This is the insulation between the first and second layers of a transformer's primary coil. It must also bond the two layers, so that they resist bending together in a short circuit.

The first layer's outside measures 443.64 x 217.64, with corner radii of 54.82. The second layer's inside measures 444 x 218, with corner radii of 55. Coil height is 380, and blocks press on both ends. The turns lie from 13.5 above the lower end to 10 below the upper end.

At the middle of the rear 218 mm face, four strands, together 31 high, step out into the second layer. They lie between 10 and 41 below the upper end.

Between the layers there are up to 252 V in service and 5.8 kV on impulse. The coil is varnished and baked, and works in class 220 insulation. Every tenth of a millimetre adds to the coil's width. Quantity: 900 a year.

One turn of resin-dotted aramid, 0.18 mm thick, goes on during winding. The resin dots bond both layers when the varnish is baked, so no separate adhesive step is needed. A sheet cut to the girth of one turn would leave an open seam between the layers. The sheet is therefore 20 mm longer, and its ends lap at the middle of the front 218 mm face. The second layer is wound over the lap, which adds 0.18 mm to the 444 mm side only. On impulse the paper sees 5.8 / 0.18 = 32 kV/mm, which the impulse test must confirm. In service it sees only 1.4 kV/mm.

It is 372 mm high, centred on the coil. It therefore reaches 6 mm past the top turn and 9.5 mm past the bottom one, yet stops 4 mm short of each coil end, so the blocks never press on its edge.

Where the strands step out, a notch 30 mm wide runs 56 mm down from the paper's upper edge. It ends 19 mm below the strands, so they can cross without creasing or cutting the paper.

The part in FreeCAD (millimetres):

```python
"""Inner layer paper. z = 0 lies at half the coil's height, +z is up, and the coil's rear faces +x."""

import FreeCAD as App
import Part
from FreeCAD import Vector

LEG_W = 110
STACK = 260
COIL_H = 380
HV_TURNS = 42
HV_LAYERS = 4
TURN_PITCH = 31
LAYER_PAPER_T = 0.18  # aramid between all layers of both windings: it bears 10 kV of impulse, and its resin diamonds bond the layers
LAYER_PAPER_LAP = 20  # the sheet's ends overlap so far on the coil's front, which leaves no open seam
STEP_OUT_W = 30
STEP_OUT_DEPTH = 60
INNER_LAYER_H = (HV_TURNS / HV_LAYERS + 1) * TURN_PITCH
OUTER_LAYER_H = INNER_LAYER_H + TURN_PITCH / 2
FORM_T = 2
FORM_R = 3
FORM_PLAY = 2
WEDGE_ROOM = 20
LV_BUILD, HV_BUILD, DUCT, BARRIER_T = 12, 10, 10, 1  # BUILD: half of a winding
FORM_X, FORM_Y = STACK / 2 + WEDGE_ROOM, LEG_W / 2 + FORM_PLAY
LV_X, LV_Y = FORM_X + FORM_T + DUCT, FORM_Y + FORM_T
BARRIER_X, BARRIER_Y = LV_X + 2 * LV_BUILD + 2 * DUCT, LV_Y + 2 * LV_BUILD + DUCT
HV_X, HV_Y = BARRIER_X + BARRIER_T + DUCT, BARRIER_Y + BARRIER_T + DUCT
HV_FACES = [(HV_X + k * HV_BUILD / 2 + k // 2 * DUCT, HV_Y + k * HV_BUILD / 2) for k in range(HV_LAYERS)]
FLAT_Y = FORM_Y - FORM_R  # half the flat of every layer's end
HV_R = HV_Y - FLAT_Y  # the inside corners of the primary's first layer
CORNER_X = HV_X - HV_R  # their centres, and those of the barrier's corners


def layer_block(x, y, height):
    """The block within one face of a coil's layer; the corner radius grows with the build."""
    block = Part.makeBox(2 * x, 2 * y, height, Vector(-x, -y, -height / 2))
    corners = [e for e in block.Edges if e.BoundBox.ZLength > height / 2]
    return block.makeFillet(y - FLAT_Y, corners)


def insulating_tube(x, y, wall, height):
    return layer_block(x + wall, y + wall, height).cut(layer_block(x, y, height))


layer = 1

x, y = (face + HV_BUILD / 2 for face in HV_FACES[layer - 1])
paper = insulating_tube(x - LAYER_PAPER_T, y - LAYER_PAPER_T, LAYER_PAPER_T, OUTER_LAYER_H)
lap = Part.makeBox(LAYER_PAPER_T, LAYER_PAPER_LAP, OUTER_LAYER_H,
                   Vector(-x - LAYER_PAPER_T, -LAYER_PAPER_LAP / 2, -OUTER_LAYER_H / 2))
step_out = Part.makeBox(STEP_OUT_W, STEP_OUT_W, 2 * STEP_OUT_DEPTH,
                        Vector(-STEP_OUT_W / 2, -STEP_OUT_W / 2, -STEP_OUT_DEPTH))
step_out.translate(Vector(x, 0, COIL_H / 2) if layer % 2 else Vector(-CORNER_X, y, -COIL_H / 2))

result = paper.fuse(lap).cut(step_out)
Part.show(result)
```
